Four M5 cap screws hold the height setting of a handheld marking machine, and this part lies under their heads. Take the centre of the screw pattern as datum: the screws stand at 15 mm to each side and 7.5 mm up and down.

They pass through two upright slots, 6 mm wide, in a bracket of aluminium 6061-T6, 12 mm thick, and screw into a post behind it. The screws are 25 mm long and must keep at least 10 mm in the post. Each is tightened to about 6 kN, and is loosened and tightened again whenever the height changes. The heads are 8.5 mm across and must not dig into the edges of the slots. Room on the bracket is 47 mm wide and 30 mm high. Oily workshop air. 300 are needed a year.

A bare head on a 6 mm slot touches only two slivers, about 10 mm² in all. At 6 kN that is 580 MPa, and the aluminium yields. Loose 10 mm washers give 22 mm² and 270 MPa, still at the limit, and four of them are easily lost.

One plate under all four screws solves both. In 2.5 mm steel the load spreads to a circle of about 13.5 mm, which leaves 65 mm² beside the slot, or 92 MPa. The screws still reach 25 − 2.5 − 12 = 10.5 mm into the post.

The plate is 44 × 29 mm, so 7 mm of steel lies beyond each hole centre and the spread isn't cut off at the edge. Holes are 5.5 mm and corners R3. It is a flat laser-cut blank of DC01, tumbled so that it has no burr to score the bracket, and blackened against rust.

The part in OpenSCAD (millimetres):

```openscad
// Clamp plate.

$fn = 96;

CLEAR_M5 = 5.5;  // ISO 273 medium
POST_HOLE_X = 15;
POST_HOLE_PITCH = 15;
// one steel plate under the four height screws bridges both slots
CLAMP_L = 44;
CLAMP_W = 29;
CLAMP_T = 2.5;
CLAMP_R = 3;
CLAMP_HOLES = [for (row = [-1, 1], side = [-1, 1]) [side * POST_HOLE_X, row * POST_HOLE_PITCH / 2]];

module plate() {
    linear_extrude(CLAMP_T)
        difference() {
            offset(r = CLAMP_R)
                square([CLAMP_L - 2 * CLAMP_R, CLAMP_W - 2 * CLAMP_R], center = true);
            for (p = CLAMP_HOLES)
                translate(p)
                    circle(d = CLEAR_M5);
        }
}

plate();
```
